Design the bay-side skin of a pallet dispenser's right cabinet, 150 a year. x runs back from its front, y out from the bay's middle, z up. It stands on 8 mm plates, 1335 long; pallets rub along y 425. The mouth narrows at 45° from y 570. A hood covers the top through y/z 425/894, 460/955, 570/955 and 668.5/857. Fingers 20 wide pass at x 480 and 980, z 35 to 385; 25 stays free above. 24 light-curtain beams pass at x 66, pitch 25 from z 21; two sensors look in at x 1258, z 60 and 204. The cover lies at y 668.5, screwed (M6) at x 18 and 1317, z 45 and 710. Behind: M10 bolts at y 520, z 100, 310, 540, 760; an M20 gland and a 50 mm grommet at y 480, z 150 and 860; a box at y 617, M4 at z 235 and 385, lead at 412.

Front, nose, inner wall and rear can be one strip folded round the cabinet, so I cut it from 3 mm S235 by laser and give it five bends. There is then no upright seam on the face that pallets rub. The two outer edges fold in as 36 mm returns, which stiffen the service opening and take four of the cover's clinch nuts.

The sheet's main height ends at 854, where the hood starts. Front and rear run on up to 955 as gables cut to the hood's section, so they close its ends. The nose bend stops at 890, below the hood's knee at 894, and nothing stands out into the stack's path.

The finger slots are 30 x 400 with round ends. That leaves 5 mm beside a finger and over 25 above a raised one. Each beam gets its own oval window, 32 x 19, with 6 mm of metal between neighbours. The sensors look through upright slots of 22 x 60.

CAD program (FreeCAD, mm):

```python
"""Right cabinet wall. It is drawn as the left one and then mirrored, so the brief's y is negative in the finished part."""

import math
import FreeCAD as App
import Part
from FreeCAD import Vector

WIDTH = 1340
PALLET_H = 144
BAY_X = 730  # middle of the pallets and of the mechanism
COVER_T = 1.5
SKIN_T = 3
PLATE_T = 8
M10_HOLE = 11
M4_HOLE = 4.5
CLINCH_HOLE = 8.75
M20_HOLE = 20.5  # for a cable gland
CAB_L, CAB_H = 1335, 955
BAY = 425  # inner wall, from the middle
UPPER_BAY = 460  # upper walls, from the middle
TOP_EDGE = 570  # where the flat top meets the slope, and the front face meets the nose
OUT = WIDTH / 2 - COVER_T  # the face that the cover lies on
NOSE = TOP_EDGE - BAY  # 45 degrees
SHOULDER = CAB_H - (OUT - TOP_EDGE)  # 45 degrees
LEAD_IN = 30  # slope from the upper bay into the lower, from upright
KNEE = CAB_H - (UPPER_BAY - BAY) / math.tan(math.radians(LEAD_IN))
SET_BACK = 2 * SKIN_T * math.tan(math.radians(45 / 2))  # from the corner to the start of a bend of 45 degrees
RIM = SHOULDER - SET_BACK  # seam between wall and hood
NOSE_BEND_TOP = 890  # the nose's bend ends under the knee, so that nothing stands out of the lead-in; the notch is welded shut
RETURN = 36
SLOT_W, SLOT_Z = 30, (25, 410)  # finger slots; over 25 stay open above a raised finger (ISO 13854)
OVAL, OVALS, OVAL_PITCH, OVAL_Z, OVAL_X = (32, 19), 24, 25, 21, 66  # windows in the nose, one for each beam of the light curtain
EYE_X = 1258
EYE_Z = (60, 60 + PALLET_H)
EYE_WINDOW = (22, 60)
COVER_SIDE_SCREWS = [(s * (CAB_L / 2 - 18), z) for s in (-1, 1) for z in (45, 710)]
LEAD_HOLE = 14
FRAME_BOLT_Y = 520
FRAME_BOLT_Z = (100, 310, 540, 760)
CROSS_Y = 480
CROSS_Z = 860
CROSS_HOLE = 50
GLAND_Z = 150
BOX_Y = 617
BOX_Z = 320
BOX_FIX = (-85, 65)
BOX_WAY = 92
FINGER_X = 250
NOSE_FACE = App.Placement(Vector(0, TOP_EDGE, 0), App.Rotation(Vector(0, 0, 1), -45) * App.Rotation(Vector(1, 0, 0), 90))  # left cabinet
ROOT2 = math.sqrt(2)


def rounded_face(corners):
    """A flat face from (point, radius) corners; radius 0 leaves a corner sharp."""
    bends = []
    for (before, _), (p, r), (after, _) in zip(corners[-1:] + corners[:-1], corners, corners[1:] + corners[:1]):
        if r == 0:
            bends.append((p, None, p))
            continue
        a = (before - p).normalize()
        b = (after - p).normalize()
        half = a.getAngle(b) / 2
        reach = r / math.tan(half)
        middle = p + (a + b).normalize() * (r / math.sin(half) - r)
        bends.append((p + a * reach, middle, p + b * reach))
    edges = []
    for (start, middle, end), (following, _, _) in zip(bends, bends[1:] + bends[:1]):
        if middle is not None:
            edges.append(Part.Arc(start, middle, end).toShape())
        edges.append(Part.LineSegment(end, following).toShape())
    return Part.Face(Part.Wire(edges))


def section(path, t):
    """The cross-section of a sheet that is bent along path. The metal lies to the left of the path, and every bend turns left."""
    points = [Vector(x, y, 0) for x, y in path]
    ways = [(b - a).normalize() for a, b in zip(points, points[1:])]
    lefts = [Vector(-d.y, d.x, 0) for d in ways]
    turns = list(zip([lefts[0], *lefts], [*lefts, lefts[-1]]))
    others = [p + (a + b) * (t / (1 + a.dot(b))) for p, (a, b) in zip(points, turns)]
    bent = [0] + [1] * (len(points) - 2) + [0]
    outside = [(p, 2 * t * k) for p, k in zip(points, bent)]
    inside = [(q, t * k) for q, k in zip(others, bent)]
    return rounded_face(outside + inside[::-1])


def slot(width, height):
    """A round-ended slot, centred on the origin."""
    r = min(width, height) / 2
    half = max(width, height) / 2 - r
    a, b = Vector(-half, -r, 0), Vector(half, -r, 0)
    c, d = Vector(half, r, 0), Vector(-half, r, 0)
    edges = [
        Part.LineSegment(a, b).toShape(),
        Part.Arc(b, Vector(half + r, 0, 0), c).toShape(),
        Part.LineSegment(c, d).toShape(),
        Part.Arc(d, Vector(-half - r, 0, 0), a).toShape(),
    ]
    face = Part.Face(Part.Wire(edges))
    if height > width:
        face.rotate(Vector(0, 0, 0), Vector(0, 0, 1), 90)
    return face


def cut_outline(shape, plane, points, depth):
    """Cuts an outline square through the sheet that lies at plane."""
    corners = [Vector(x, y, -depth) for x, y in points]
    face = Part.Face(Part.makePolygon(corners + corners[:1]))
    return shape.cut(face.extrude(Vector(0, 0, 2 * depth)).transformed(plane.toMatrix()))


def cut_holes(shape, plane, places, size, depth):
    """Cuts round holes of that diameter, or round-ended slots of that (width, height), square through the sheet at plane."""
    tools = []
    for x, y in places:
        if isinstance(size, tuple):
            face = slot(*size)
        else:
            face = Part.Face(Part.Wire([Part.makeCircle(size / 2)]))
        tool = face.translated(Vector(x, y, -depth)).extrude(Vector(0, 0, 2 * depth))
        tools.append(tool.transformed(plane.toMatrix()))
    return shape.cut(tools)


def at_x(x):
    """The upright plane at x, with y to the right and z up."""
    return App.Placement(Vector(x, 0, 0), App.Rotation(Vector(1, 1, 1), 120))


def at_y(y):
    """The upright plane at y, with x to the right and z up."""
    return App.Placement(Vector(0, y, 0), App.Rotation(Vector(1, 0, 0), 90))


def make_left_wall():
    """Front face, nose, inner wall and rear end in one sheet, with a return at each side of the service opening."""
    corner = 2 * SKIN_T
    sheet = section([(RETURN, OUT), (0, OUT), (0, TOP_EDGE), (NOSE, BAY), (CAB_L, BAY), (CAB_L, OUT), (CAB_L - RETURN, OUT)], SKIN_T)
    wall = sheet.translated(Vector(0, 0, PLATE_T)).extrude(Vector(0, 0, RIM - PLATE_T))
    # the front gable closes the hood's end
    gable = section([(0, OUT - corner), (0, TOP_EDGE), (NOSE, BAY), (NOSE + SKIN_T, BAY)], SKIN_T)
    wall = wall.fuse(gable.translated(Vector(0, 0, RIM)).extrude(Vector(0, 0, CAB_H - RIM))).removeSplitter()
    wall = cut_outline(wall, at_x(0), [(TOP_EDGE + SET_BACK, CAB_H), (TOP_EDGE + SET_BACK, CAB_H - SET_BACK), (OUT, SHOULDER), (OUT, CAB_H)], SKIN_T)
    top, low = (TOP_EDGE - UPPER_BAY) * ROOT2, NOSE * ROOT2 - SET_BACK - 1
    knee = CAB_H - (low - top) / ROOT2 / math.tan(math.radians(LEAD_IN))
    wall = cut_outline(wall, NOSE_FACE, [(top, CAB_H), (low, knee), (low, NOSE_BEND_TOP), (low + 20, NOSE_BEND_TOP), (low + 20, CAB_H)], 10)
    # rear gable
    points = [Vector(CAB_L, y, z) for y, z in [
        (BAY + corner, RIM), (OUT - corner, RIM), (OUT - corner, SHOULDER + corner), (TOP_EDGE, CAB_H), (UPPER_BAY, CAB_H),
        (BAY + corner, KNEE + corner / math.tan(math.radians(LEAD_IN)))]]
    gable = Part.Face(Part.makePolygon(points + points[:1])).extrude(Vector(-SKIN_T, 0, 0))
    wall = wall.fuse(gable).removeSplitter()
    wall = cut_holes(wall, NOSE_FACE, [(OVAL_X * ROOT2, OVAL_Z + k * OVAL_PITCH) for k in range(OVALS)], OVAL, 2 * SKIN_T)
    wall = cut_holes(wall, at_y(BAY), [(BAY_X + s * FINGER_X, sum(SLOT_Z) / 2) for s in (-1, 1)], (SLOT_W, SLOT_Z[1] - SLOT_Z[0] + SLOT_W / 2), 2 * SKIN_T)
    wall = cut_holes(wall, at_y(OUT), [(CAB_L / 2 + x, z) for x, z in COVER_SIDE_SCREWS], CLINCH_HOLE, 2 * SKIN_T)
    rear = at_x(CAB_L)
    wall = cut_holes(wall, rear, [(FRAME_BOLT_Y, z) for z in FRAME_BOLT_Z], M10_HOLE, 2 * SKIN_T)
    wall = cut_holes(wall, rear, [(CROSS_Y, CROSS_Z)], CROSS_HOLE, 2 * SKIN_T)
    wall = cut_holes(wall, rear, [(CROSS_Y, GLAND_Z)], M20_HOLE, 2 * SKIN_T)
    return wall


left = make_left_wall()
wall = left.mirror(Vector(0, 0, 0), Vector(0, 1, 0))
wall = cut_holes(wall, at_y(-BAY), [(EYE_X, z) for z in EYE_Z], EYE_WINDOW, 2 * SKIN_T)
rear = at_x(CAB_L)
wall = cut_holes(wall, rear, [(-BOX_Y, BOX_Z + BOX_WAY)], LEAD_HOLE, 2 * SKIN_T)
wall = cut_holes(wall, rear, [(-BOX_Y, BOX_Z + v) for v in BOX_FIX], M4_HOLE, 2 * SKIN_T)

result = wall
Part.show(result)
```
